A cable drag chain, 48 mm wide and 23 mm high, lies on a 5 mm strip across the beams of an indoor test bench. This part stands beside the chain and keeps it from wandering off the strip, with 1.5 to 4 mm of side play. Its axis is 31 mm from the chain's centre line, over an open beam slot 8.2 mm wide. A nut in the slot has an M5 thread from 0.8 to 7 mm below the beam's face, and a washer 15 mm across and 1 mm thick bridges the slot. The chain only rubs lightly. 60 are needed a year.

The guide has to stand upright on one M5 screw and offer the chain a smooth side. A plain sleeve does both, turned from 6061 bar.

At 9 mm diameter its surface is 26.5 mm from the chain's centre line, which leaves 2.5 mm of play. The 5.5 mm bore clears the screw and leaves a 1.75 mm wall, enough for light rubbing.

The length is 22 mm. On its washer the sleeve reaches 23 mm above the beam, so it covers 18 of the chain's 23 mm of height. An M5 x 30 screw then goes 30 - 23 = 7 mm into the slot and uses the nut's whole thread. The 0.5 mm chamfers on the outer edges keep the links from catching.

The model, in OpenSCAD:

```openscad
// Guide sleeve.

$fn = 96;

CLEAR = 5.5;
LEAD_IN = 0.5;
GUIDE_D = 9;
GUIDE_L = 22;
eps = 0.01;

module round_bar(d, length) {
    rotate_extrude()
        polygon([
            [0, 0],
            [d / 2 - LEAD_IN, 0],
            [d / 2, LEAD_IN],
            [d / 2, length - LEAD_IN],
            [d / 2 - LEAD_IN, length],
            [0, length]
        ]);
}

difference() {
    round_bar(GUIDE_D, GUIDE_L);
    translate([0, 0, -eps])
        cylinder(d = CLEAR, h = GUIDE_L + 2 * eps);
}
```
